One a year: a guard for the front left foot of a cardboard robot head, the corner that meets the desk edge when people set it down.

Use the sharp corner of the box as datum, at the bottom. The face runs to the right of it and the side wall runs back. The real corner has a 2.5 mm radius and carries one layer of grey tape, 0.3 mm thick.

On the face, another strip ends 9 mm from the datum, and the two should meet without lapping. Upwards, a band crosses at 43 mm. The side wall is free for its whole 150 mm. A further strip will later cover the foot of your part on the side.

Expect scuffs and light knocks, indoors. It should vanish into the grey skin around it.

To vanish, the guard has to be the same grey duct tape as the skin, 0.3 mm thick, so it works as a second layer that takes the scuffs.

The face leaves only 9 mm, so I put the rest of a 48 mm width round the corner, 39 mm along the side wall. The long leaf does the holding, while the short one butts against its neighbour with a 0.1 mm gap. Equal leaves would have lapped over that strip and made a ridge on the face.

It stands 42 mm high from the lower edge, which stops 1 mm under the band above. The bend follows the box's 2.5 mm radius, enlarged for the layer beneath, so the tape lies flat round the corner. It is a plain rectangle when cut and is pressed on by hand.

The model, in CadQuery:

```python
"""Corner tape.

The origin is the middle of the box's open bottom, with x to the right, y back and z up.
The brief's datum, the sharp front left corner, is at (-97, -75, 0).
"""

import cadquery as cq

WIDTH = 194
DEPTH = 150
OUTER_R = 2.5
BUTT = 0.1  # gap where two edges meet
TAPE = 0.3
RIM_END = 88
CORNER_TAPE_HIGH, CORNER_TAPE_SIDE = 42, 39


def over(layer):
    """From the board's outside to the middle of a layer of tape."""
    return (layer - 0.5) * TAPE


start = -RIM_END - BUTT
end = CORNER_TAPE_SIDE - DEPTH / 2

# The tape's outer and inner faces, and the centre of its bend
outer = over(2) + TAPE / 2
inner = over(2) - TAPE / 2
x_out, y_out = -WIDTH / 2 - outer, -DEPTH / 2 - outer
x_in, y_in = -WIDTH / 2 - inner, -DEPTH / 2 - inner
x_bend, y_bend = -WIDTH / 2 + OUTER_R, -DEPTH / 2 + OUTER_R

result = (
    cq.Workplane("XY")
    .moveTo(start, y_out)
    .lineTo(x_bend, y_out)
    .tangentArcPoint((x_out, y_bend), relative=False)
    .lineTo(x_out, end)
    .lineTo(x_in, end)
    .lineTo(x_in, y_bend)
    .tangentArcPoint((x_bend, y_in), relative=False)
    .lineTo(start, y_in)
    .close()
    .extrude(CORNER_TAPE_HIGH)
)
```
